The power connector of a robot sits in the lid of a cast box at the back of its base. I'd like you to design the lid.

With the box's centre as zero, its rim is 198 mm square with 14 mm corner radii, and has M6 threads at ±89 by ±89 mm. A foam seal stands 1 mm proud of the rim and must be pressed flat all round. The connector's housing needs an opening of 108 x 36 mm in the middle. It is held from outside by four M4 screws at ±65 by ±16 mm, with its foot 5 mm thick; nobody can hold nuts inside once the 44 cores are wired. People will pull at the plug and its heavy cable. Oil mist outside; 1,500 a year.

The lid is a flat plate with holes, so it is laser cut from S235 sheet and needs no tool. It repeats the rim's outline, 198 mm square with 14 mm corners, and has 6.6 mm holes over the four M6 threads.

Two things settle the thickness. The seal is pressed only by corner screws 178 mm apart, so the plate must not bow between them. And the connector's screws need threads in the plate itself, as nuts can't be held behind it. At 4.76 mm an M4 thread has almost seven turns, which stand up to pulling at the plug, and no weld nuts are needed.

The opening is 108 x 36 mm with 3 mm corners. After tapping, the lid is tumbled to take the edges off, because wires pass through the opening, and powder-coated against the oil mist. The four M4 threads are plugged for the coating, as powder would clog them.

The model, in build123d:

```python
"""Motor box lid."""

from functools import cache
from typing import NamedTuple
from build123d import *

PX = (1, 0, 0)
PY = (0, 1, 0)
PZ = (0, 0, 1)
PITCH = {3: 0.5, 4: 0.7, 5: 0.8, 6: 1, 8: 1.25, 10: 1.5, 12: 1.75, 16: 2, 20: 2.5, 24: 3}
CLEAR = {3: 3.4, 4: 4.5, 5: 5.5, 6: 6.6, 8: 9, 10: 11, 12: 13.5, 16: 17.5, 20: 22, 24: 25}
DRILL_POINT = 0.3  # length of a 118 degree point, in diameters


class Holes(NamedTuple):
    """Like holes in a face whose z points out of the metal."""
    face: Plane
    points: list
    d: float
    depth: float
    tapped: bool = False
    through: bool = False
    sink: tuple = None  # counterbore that ends on the face: diameter, length
    fine: float = 0  # the pitch of a fine thread
    reamed: bool = False

    def places(self, lift=0):
        return [self.face.location * Pos(x, y, lift) for x, y in self.points]

    def pitch(self):
        return self.fine or PITCH[self.d]

    def drill_d(self):
        return round(self.d - self.pitch() + 0.001, 1) if self.tapped else self.d - 0.5 if self.reamed else self.d

    def drill_depth(self):
        return self.depth + (0 if self.through else 3 * self.pitch() if self.tapped else 2 * self.reamed)


def face(origin, normal, x_dir=None):
    return Plane(origin, x_dir or (PY if abs(normal[0]) > 0.999 else PX), normal)


def corners(x, y):
    return [(x, y), (-x, y), (-x, -y), (x, -y)]


BOX_W = 198
LID_BOLTS = corners(89, 89)
LID_T = 4.76
X30_CUTOUT = (108, 36)
X30_BOLTS = corners(65, 16)


def outline(points, plane=Plane.XY, radius=0):
    """A sketch of straight sides, with its corners rounded."""
    clockwise = sum(a[0] * b[1] - a[1] * b[0] for a, b in zip(points, [*points[1:], points[0]])) < 0
    with BuildSketch(plane) as sketch:
        Polygon(*(points[::-1] if clockwise else points), align=None)
        if radius:
            fillet(sketch.vertices(), radius)
    return sketch.sketch


def oblong(plane, length, width, radius):
    """A sketch of a circle, a slot or a rounded rectangle."""
    with BuildSketch(plane) as sketch:
        if length == width == 2 * radius:
            Circle(radius)
        elif min(length, width) == 2 * radius:
            SlotOverall(max(length, width), 2 * radius, rotation=0 if length > width else 90)
        else:
            RectangleRounded(length, width, radius)
    return sketch.sketch


def spin(points, on=Plane.XY, mode=Mode.ADD):
    """Revolves points (radius, z) about the z of a face."""
    revolve(outline(points, Plane(on.origin, on.x_dir, -on.y_dir)), Axis(on.origin, on.z_dir), mode=mode)


@cache
def hole_cutter(d, depth, drill_d, drill_depth, through, sink):
    points = [(0, sink[1]), (sink[0] / 2, sink[1]), (sink[0] / 2, 0), (d / 2, 0)] if sink else [(0, 0.2), (d / 2, 0.2)]
    if through:
        points += [(d / 2, depth + 0.2), (0, depth + 0.2)]
    else:
        points += [(d / 2, depth), *([(drill_d / 2, depth), (drill_d / 2, drill_depth)] if drill_d < d else []), (0, drill_depth + DRILL_POINT * drill_d)]
    mouth = 4 if sink else 2
    with BuildPart() as cutter:
        spin(points[:mouth] + [(r, -z) for r, z in points[mouth:]])
    return cutter.part


def drill(*sets):
    cutters = [place * hole_cutter(h.d, h.depth, h.drill_d(), h.drill_depth(), h.through, h.sink) for h in sets for place in h.places()]
    if cutters:
        add(cutters, mode=Mode.SUBTRACT)


X30_HOLES = Holes(face((0, 0, LID_T), PZ), X30_BOLTS, 4, LID_T, True, True)


def lid_blank():
    extrude(oblong(Plane.XY, BOX_W, BOX_W, 14), LID_T)
    with Locations(*LID_BOLTS):
        Hole(CLEAR[6] / 2)


with BuildPart() as lid:
    lid_blank()
    extrude(oblong(Plane.XY, *X30_CUTOUT, 3), LID_T, mode=Mode.SUBTRACT)
    drill(X30_HOLES)

result = lid.part
```
